The cook turns and lifts a pressure cooker's lid by this part, which also houses the controls. In mm from the lid's axis (x) and the hob (z), it stands on flats in the 250 mm dome: at x 34, z 130.5, clamped by a pipe collar through a 39 mm valve housing at z 135.5, and at x 107, y ±8.5, z 121.7, held by M4 screws from below. It takes a 45 mm dial round the housing; a safety valve at x 67, 12 across flats, top z 148, kept from turning; a 7 mm float at x 95; a lock bar 14 wide, z 138 to 139.5, with a leg at x 140 down to z 106.3, where its foot reaches in through the lid's skirt, 6 mm travel and a spring seated at x 154.5, z 114; a 29 × 26 window plate over the float; and a 37 × 21 slider from x 123.5 to 160.5, hooked to the bar at x 132. The pot handle ends at z 100.5. Steam reaches 120 °C; 300,000 a year.

Hot steam below and a hand above call for phenolic, pressed in a mould and cored from both faces with draft. Phenolic is too brittle for snap hooks or small threads, so the M4 screws pull on square nuts dropped into 7.6 mm pockets.

The body touches the lid only at three bosses, on the three flats, and clears the dome by 0.4 mm elsewhere, so it cannot rock on an uneven pressing. The safety valve stands in a slot 13 mm wide at its mouth. Its hexagon is 13.9 mm over the corners and cannot turn there.

A channel guides the lock bar, with its roof 0.2 mm above it. The dial turns in a 47 mm well. On top are recesses for window plate and slider, with openings through their floors for the hooks. The grip is about 32 mm wide, and the underside stops at z 101.5, 1 mm above the pot handle.

The part in FreeCAD (millimetres):

```python
"""Lid handle."""

from math import atan, cos, degrees, hypot, radians, sin, sqrt, tan
import FreeCAD as App
import Part
from FreeCAD import Vector

LID_LUG_R = 118
LID_R, SKIRT_Z, LID_TOP, DOME_R, SHOULDER = 125, 101.5, 132.5, 620, 4
VENT_X, FLOAT_X = 34, 95
SAFETY_X, SCREW_X, SCREW_Y = 67, 107, 8.5
VENT_Z = 130.5
SAFETY_Z = 127
SCREW_Z = 121.7
SCREWS = [(SCREW_X, -SCREW_Y), (SCREW_X, SCREW_Y)]
SCREW_HOLE = 4.2
DECK_Z, HEAD_X, DECK_END = 156, 30, 74
DECK_ROWS = [
    (HEAD_X, DECK_Z, HEAD_X, 80, 25, 33, 27, 1, 0.95, 0.6, 1),
    (38, DECK_Z, 38, 80, 25.5, 33, 28, 1, 0.9, 0.6, 1),
    (56, DECK_Z, 56, 80, 22, 30, 30, 1, 0.8, 0.6, 1),
    (DECK_END, DECK_Z, DECK_END, 80, 14.5, 27.5, 32, 1, 0.65, 0.6, 1)]
GRIP_ROWS = [
    DECK_ROWS[-1],
    (78, 153.5, 78, 78, 15, 27, 31, 1, 0.65, 0.6, 1),
    (87, 152, 87, 75, 15.5, 26.5, 33, 1, 0.7, 0.6, 1),
    (102, 151.5, 102, 65, 16, 28.5, 43, 1, 0.85, 0.6, 1.3),
    (120, 151, 120, 55, 16.5, 30, 51, 1, 0.92, 0.6, 1.3),
    (136, 150, 136, 55, 16.5, 30, 50, 1, 0.9, 0.6, 1.3),
    (147, 149, 148, 65, 16.5, 26, 42, 1, 0.8, 0.6, 1.3),
    (155, 148.5, 159, 86, 16, 21.5, 29, 1, 0.75, 0.6, 1.8),
    (161, 148, 165, 102, 16, 19, 21, 1, 0.7, 0.6, 1.8),
    (167, 147.5, 167.5, 116, 16, 17.5, 15, 1, 0.7, 0.65, 1.8),
    (175, 146.5, 174, 125.5, 15.5, 16.5, 11, 1, 0.7, 0.75, 1.8),
    (187, 145, 186, 129.5, 15.5, 16, 8, 1, 0.7, 0.9, 1.8),
    (206, 142.5, 204.5, 129, 15.5, 16, 7, 1, 0.7, 0.9, 2.3),
    (228, 139.5, 226, 126.5, 15, 15.5, 7, 1, 0.7, 0.9, 2.3),
    (245, 136.5, 239.5, 124, 15, 15.5, 7, 1, 0.7, 0.9, 2.3),
    (256, 129.5, 247, 119.5, 15, 15.5, 7, 1, 0.7, 0.9, 2.3),
    (265, 116, 252.5, 110.5, 15, 15.5, 7, 1, 0.7, 0.9, 2.3),
    (270.5, 100, 257.5, 96.5, 15, 15.5, 7, 1, 0.7, 0.9, 2.3)]
WELL_R, WELL_Z = 23.5, 135.5
RECESS_X, RECESS_W, RECESS_Z, DOT_X = (116.5, 178), 24, 145, 169
INDEX_X, INDEX_W = (59, 73), 1.8
PLATE_X, PLATE_W, PLATE_Z = (85, 114), 26, 148.2
SLIDER_X = 132
PULL = 6
BAR_T, BAR_W, BAR_Z, BAR_FRONT = 1.5, 14, 138, 84.5
NECK_W = 5
BAR_ENTRY = 7
BAR_BACK = LID_R + 0.2 - LID_LUG_R  # so far back the nose passes the skirt, before the slider is on
ROOF_Z = BAR_Z + BAR_T + 0.2
LEG_X = 140
SPRING_Z, SPRING_SEAT, TAIL_W, TAIL_L = 114, 154.5, 3.6, 14.2  # the peg runs right through the spring and into its seat
HOOK_T = 0.9
HOOK_W = 7
BARB = 0.55
SLIDER_HOOK = 2.2
PLATE_HOOK = 9.5
FLOAT_D = 7
NUT_W = 7
NUT_Z = 132.5
DOWELS = (90, 280)
DOWEL_R = 15.5
BARREL_D = 14
CASING_HEX = 12
BLOW_Z = 12
LATCH_SPRING = (0.55, 7, 6, 21, SPRING_SEAT - LEG_X - BAR_T)  # 4 to 7 N
UP = Vector(0, 0, 1)


def polar(r, angle):
    return r * cos(radians(angle)), r * sin(radians(angle))


def oblong(xs, width, front, rear=None):
    """A rectangle along x, with a radius at each end.

    Each corner is given by its centre, its radius and the angle its arc starts at.
    """
    rear = rear or front
    return [
        (xs[0] + front, front - width / 2, front, 180),
        (xs[1] - rear, rear - width / 2, rear, 270),
        (xs[1] - rear, width / 2 - rear, rear, 0),
        (xs[0] + front, width / 2 - front, front, 90),
    ]


def drafted(outline, z0, z1, draft=1, y=0):
    """An outline at z0, extruded to z1 and narrowing on the way."""
    rise, narrowing = Vector(0, 0, z1 - z0), abs(z1 - z0) * tan(radians(draft))
    faces, corners, start, end = [], [], [], []
    for cx, cy, r, angle in outline:
        centre = Vector(cx, cy + y, z0)
        a, b = Vector(*polar(1, angle)), Vector(*polar(1, angle + 90))
        if narrowing < r:
            sides = [[centre + d * r, centre + rise + d * (r - narrowing)] for d in (a, b)]
            end.append(Part.makeCircle(r - narrowing, centre + rise, UP, angle, angle + 90))
        else:  # the radius runs out on the way, and the corner goes on sharp
            tip = centre + rise * (r / narrowing)
            peak = centre + rise - (a + b) * (narrowing - r)
            sides = [[centre + d * r, tip, peak] for d in (a, b)]
        start.append(Part.makeCircle(r, centre, UP, angle, angle + 90))
        faces.append(Part.makeLine(sides[0][0], sides[0][1]).revolve(centre, UP, 90))
        corners.append(sides)
    for (_, p), (q, _) in zip(corners, corners[1:] + corners[:1]):
        faces.append(Part.Face(Part.makePolygon([*p, *q[::-1], p[0]])))
        start.append(Part.makeLine(p[0], q[0]))
        end.append(Part.makeLine(p[-1], q[-1]))
    for edges in (start, end):
        faces.append(Part.Face(Part.Wire(Part.sortEdges(edges)[0])))
    shell = Part.makeShell(faces)
    shell.sewShape()
    return Part.makeSolid(shell)


def drafted_slot(length, width, height, draft):
    """A slot along x, centred on the origin and narrowing upwards."""
    r, reach = width / 2, (length - width) / 2
    top = r - height * tan(radians(draft))
    middle = Part.makePolygon([
        Vector(-reach, -r, 0), Vector(-reach, r, 0),
        Vector(-reach, top, height), Vector(-reach, -top, height), Vector(-reach, -r, 0)])
    end = Part.makeCone(r, top, height, Vector(), UP, 180)
    return Part.Face(middle).extrude(Vector(2 * reach, 0, 0)).multiFuse([
        end.rotated(Vector(), UP, -90).translated(Vector(reach, 0, 0)),
        end.rotated(Vector(), UP, 90).translated(Vector(-reach, 0, 0)),
    ]).removeSplitter()


def post(x, y, z0, z1, d, d_top=None):
    if d_top:
        cone = Part.makeCone(d / 2, d_top / 2, z1 - z0, Vector(x, y, z0))
        return cone.rotated(Vector(x, y, z0), UP, 90)  # seam to the side
    return Part.makeCylinder(d / 2, z1 - z0, Vector(x, y, z0))


def bezier(points):
    curve = Part.BezierCurve()
    curve.setPoles(points)
    return curve.toShape()


def section(xa, za, xb, zb, edge, wide, depth, crown, bulge, full, bevel=1.3):
    """The curves of half a handle section, as Bezier points: crown, bevel, flank, belly."""
    apex, line = Vector(xa, 0, za), Vector(xb - xa, 0, zb - za)
    length = line.Length
    down = line / length
    belly, corner = length - depth, Vector(edge, crown, 0)
    top, flank = Vector(edge / 2, 0, 0), Vector(edge + bulge * (wide - edge), 0.55 * depth + 0.45 * crown, 0)
    a, b = [corner + (p - corner).normalize() * bevel for p in (top, flank)]
    side = Vector(wide, depth, 0)
    curves = [[Vector(), top, a], [a, (a + corner + b) / 3, b], [b, flank, side],
              [side, Vector(wide - 0.06 * full * belly, depth + full * belly, 0), Vector(full * wide * 0.9, length, 0), Vector(0, length, 0)]]
    return [[apex + Vector(0, p.x, 0) + down * p.y for p in curve] for curve in curves]


def eased(rows):
    """Three rows for each one given, on curves that never overshoot."""
    steps = [hypot(b[0] - a[0], b[1] - a[1]) + hypot(b[2] - a[2], b[3] - a[3]) for a, b in zip(rows, rows[1:])]
    rates = [[(v - u) / h for u, v in zip(a, b)] for a, b, h in zip(rows, rows[1:], steps)]
    slopes = [rates[0], *([2 * p * q / (p + q) if p * q > 0 else 0 for p, q in zip(a, b)] for a, b in zip(rates, rates[1:])), rates[-1]]
    return [[a + t * t * (3 - 2 * t) * (b - a) + h * t * (1 - t) * ((1 - t) * p - t * q) for a, b, p, q in zip(rows[k], rows[k + 1], slopes[k], slopes[k + 1])]
            for k, h in enumerate(steps) for t in (0, 1 / 3, 2 / 3)] + [rows[-1]]


def hull(rows):
    wires = []
    for half in (section(*row) for row in eased(rows)):
        other = [[Vector(p.x, -p.y, p.z) for p in curve[::-1]] for curve in half[::-1]]
        left, right = other[-1][0], half[0][-1]
        crown = [left, half[0][0] * 2 - (left + right) / 2, right]
        wires.append(Part.Wire([bezier(curve) for curve in [crown, *half[1:], *other[:-1]]]))
    return Part.makeLoft(wires, True, False, False, 8)


def dome(inset, bottom=SKIRT_Z, flare=0):
    """The solid under the lid's outer face, or under a face inset from it."""
    r, sphere = LID_R - inset, DOME_R - inset
    edge, middle = [Vector(-x, 0, LID_TOP - DOME_R + sqrt(sphere**2 - x**2)) for x in (r, r / 2)]
    top = Vector(0, 0, LID_TOP - inset)
    sides = Part.makePolygon([top, Vector(0, 0, bottom), Vector(-r - flare, 0, bottom), edge])
    profile = Part.Wire([*sides.Edges, Part.Arc(edge, middle, top).toShape()])
    solid = Part.Face(profile).revolve(Vector(), UP, 360)
    rims = [e for e in solid.Edges if not e.Degenerated and isinstance(e.Curve, Part.Circle)]
    corner = [e for e in rims if abs(e.Curve.Radius - r) < 1e-4]
    return solid.makeFillet(SHOULDER - inset, corner)


def plate_outline(grow=0):
    return oblong((PLATE_X[0] - grow, PLATE_X[1] + grow), PLATE_W + 2 * grow, 10 + grow, 4 + grow)


def lid_handle_rooms():
    # The lid's room and the coring from below
    rooms = dome(-0.4, 90, 0.6).cut(post(VENT_X, 0, VENT_Z, WELL_Z, 19.4, 19.8))
    for x, y in SCREWS:
        rooms = rooms.cut(post(x, y, SCREW_Z, NUT_Z, 8.6, 9))
    safety = (SAFETY_X - CASING_HEX / 2 - 0.5, SAFETY_X + CASING_HEX / 2 + 0.5)
    cores = [
        drafted(oblong(safety, 28, 2), 120, 149, 0.6),  # the safety valve's own room; its walls keep the casing from turning
        drafted(oblong(safety, 36, 2), 120, SAFETY_Z + BLOW_Z + 2, 0.6, y=22),  # its outlet, away from the cook
        drafted(oblong((BAR_FRONT - BAR_ENTRY - 0.6, SCREW_X - 5.3), 36, 4), 118, ROOF_Z, 1),  # float and head of the bar
        drafted(oblong((FLOAT_X - 13, FLOAT_X + 2), 26, 2), 118, BAR_Z - 3, 1, y=22),  # the float's outlet, on the same side
        drafted(oblong((FLOAT_X, 120), NECK_W + 1.4, 1), 118, ROOF_Z, 1),
        drafted(oblong((SCREW_X + 5.3, LEG_X + BAR_T + BAR_BACK + 1), BAR_W + 1.5, 0.8), 95, ROOF_Z, 0.6),  # its walls guide the bar's leg
        drafted(oblong((LEG_X, SPRING_SEAT + 0.2), LATCH_SPRING[1] + 1.1, 0.5), 95, SPRING_Z + LATCH_SPRING[1] / 2 + 0.5, 0.6),  # spring
        drafted(oblong((LEG_X + PULL, LEG_X + BAR_T + TAIL_L + BAR_BACK + 0.4), TAIL_W + 0.9, 0.3), 95, ROOF_Z, 0.6),  # its peg
    ]
    for way in (1, -1):
        cores.append(drafted(oblong((128, 143), 12, 3), 95, 121, 2, y=way * 17.5))
        cores.append(drafted(oblong((152, 160.5), 6.5, 2), 95, ROOF_Z, 1, y=way * 9.2))
    cores.append(drafted(oblong((170, 200), 19, 7), 118, BAR_Z - 2, 4))
    slope = degrees(atan(0.12))
    cores.append(drafted_slot(58, 21, 9, 10).rotated(Vector(), Vector(0, 1, 0), slope).translated(Vector(212, 0, 126)))
    for core in cores:
        rooms = rooms.fuse(core)
    return rooms


def lid_handle_seats():
    """Well, recesses and pockets, from above."""
    seats = [
        post(VENT_X, 0, WELL_Z, DECK_Z + 2, 2 * WELL_R - 0.8, 2 * WELL_R),
        post(VENT_X, 0, VENT_Z, WELL_Z, BARREL_D + 0.4, BARREL_D + 0.6),
    ]
    for angle in (*DOWELS, 180):  # two dowels of the housing, and a drain
        x, y = polar(DOWEL_R, angle)
        seats.append(post(VENT_X + x, y, VENT_Z, WELL_Z, 3.2))
    seats += [
        drafted(oblong(INDEX_X, INDEX_W, 0.8), DECK_Z + 1, DECK_Z - 0.4, 0),
        drafted(plate_outline(0.3), 154, PLATE_Z),
        drafted(oblong((FLOAT_X - 2.9, FLOAT_X + 2.9), 2 * (PLATE_HOOK + HOOK_T) + 0.4, 0.3), PLATE_Z, ROOF_Z - 0.2, 0.6),  # indicator and hooks
        post(FLOAT_X, 0, ROOF_Z - 0.2, PLATE_Z, FLOAT_D + 0.8, FLOAT_D + 1),  # backs the raised float against the bar
        drafted(oblong((SCREW_X - 6.1, SCREW_X + 6.3), BAR_W + 1.2, 0.5), PLATE_Z, BAR_Z - 0.2, 0.6),  # the bar's head rides on this floor
    ]
    for x, y in SCREWS:  # nut pockets
        seats.append(drafted(oblong((x - NUT_W / 2 - 0.3, x + NUT_W / 2 + 0.3), NUT_W + 0.6, 0.4), PLATE_Z, NUT_Z, 0.6, y=y))
        seats.append(post(x, y, SCREW_Z, NUT_Z, SCREW_HOLE + 0.3, SCREW_HOLE + 0.5))
    slot = (SLIDER_X - HOOK_W / 2 - 0.05, SLIDER_X + HOOK_W / 2 + PULL + 0.05)
    seats += [
        drafted(oblong(RECESS_X, RECESS_W + 1.5, 10, 5), 153, RECESS_Z, 6),
        drafted(oblong(slot, 2 * (SLIDER_HOOK + HOOK_T + BARB) + 0.4, 0.3), RECESS_Z, ROOF_Z - 0.2, 0.5),
        post(DOT_X, 0, RECESS_Z - 0.5, RECESS_Z, 1.6),
    ]
    solid = seats[0]
    for seat in seats[1:]:
        solid = solid.fuse(seat)
    return solid


half = section(*DECK_ROWS[0])
head = Part.Wire([*(bezier(curve) for curve in half), Part.makeLine(half[-1][-1], half[0][0])])
handle = (
    Part.Face(head).revolve(Vector(HEAD_X, 0, 0), UP, 180)
    .fuse(hull(DECK_ROWS))
    .fuse(hull(GRIP_ROWS))
    .cut(Part.makeBox(700, 200, SKIRT_Z, Vector(-350, -100, 0)))
    .cut(lid_handle_rooms())
    .cut(lid_handle_seats())
    .removeSplitter()
)

result = handle
Part.show(result)
```
